In a robot's elbow this part holds the main bearing's outer ring in its housing and carries the grease seal. z = 0 is the upper face of the arm below, which turns past at 360°/s.

- Housing above: end face at z 9 with eight M3 threads on Ø63; a skirt of bore Ø72.6 hangs round it from z 9 down to 6
- Housing bore Ø55, opened to Ø57.7 between z 9 and 9.65 for an O-ring, 55 × 1
- Bearing: split outer ring Ø55, 10 wide with tolerance 0 / −0.1, resting on a shoulder at z 21. The inner ring turns and is Ø41.6.
- Shaft seal 40 × 52 × 7, standing at z 1 to 8
- Peak load on the outer ring: 450 N along the axis and 56 N m of tilting
- Grease inside; 200 a year

The ring must always clamp the bearing, even one that is 0.1 narrow. A Ø54.96 spigot therefore reaches z 11, while the flange stops at z 8.85. That leaves 0.15 mm to the housing, so the screws pull on the bearing and not on the housing. The same face leaves 0.8 mm for the 1 mm O-ring.

I turn it from hollow C45 bar, drill it and blacken it. The Ø52 seal seat ends at z 8 on a shoulder of bore 45, which clears the turning inner ring by 1.7 mm.

Tilting loads the worst screw with 4 × 56 / (8 × 0.063) = 444 N, and the axial force adds 56 N. Eight M3 screws carry 500 N each easily. Their heads sink into 3.5 mm counterbores, because the underside runs only 0.6 mm above the moving arm. An outside diameter of 72 leaves 1.5 mm of wall round the counterbores, and fits the skirt.

CAD program (CadQuery, mm):

```python
"""Elbow cap ring."""

import cadquery as cq

CLEARANCE = {3: 3.4, 4: 4.5, 5: 5.5, 6: 6.6, 8: 9}
COUNTERBORE = {3: 6, 4: 8, 5: 10, 6: 11}
EDGE, LEAD_IN = 0.3, 0.5  # chamfers
PILOT_PLAY = 0.04
ROLLER_Z = 11
CAP_DRAW = 0.15  # gap under the cap ring's flange: its screws pull the spigot onto the split outer ring, whose width is 0 / -0.1
SEAL_OD, SEAL_W, SEAL_Z = 52, 7, 1
CAP_GAP, CAP_Z, CAP_SCREWS, CAP_SINK = 0.6, 9, 8, 3.5
CAP_FACE = CAP_Z - CAP_DRAW
ROLLER_OD, CAP_OD, CAP_BORE, CAP_PCD = 55, 72, 45, 63

seal_r, cap_r, bore_r = SEAL_OD / 2, CAP_OD / 2, CAP_BORE / 2
spigot_r = (ROLLER_OD - PILOT_PLAY) / 2
seal_top = SEAL_Z + SEAL_W

cap = (
    cq.Workplane("XZ")
    .polyline([
        (seal_r, CAP_GAP + LEAD_IN),
        (seal_r + LEAD_IN, CAP_GAP),
        (cap_r - LEAD_IN, CAP_GAP),
        (cap_r, CAP_GAP + LEAD_IN),
        (cap_r, CAP_FACE - EDGE),
        (cap_r - EDGE, CAP_FACE),
        (spigot_r, CAP_FACE),
        (spigot_r, ROLLER_Z - EDGE),
        (spigot_r - EDGE, ROLLER_Z),
        (bore_r, ROLLER_Z),
        (bore_r, seal_top),
        (seal_r, seal_top),
    ])
    .close()
    .revolve(360, (0, 0, 0), (0, 1, 0))
    .faces("<Z")
    .workplane(origin=(0, 0, CAP_GAP))
    .polarArray(CAP_PCD / 2, 0, 360, CAP_SCREWS)
    .cboreHole(CLEARANCE[3], COUNTERBORE[3], CAP_SINK)
)

result = cap
```
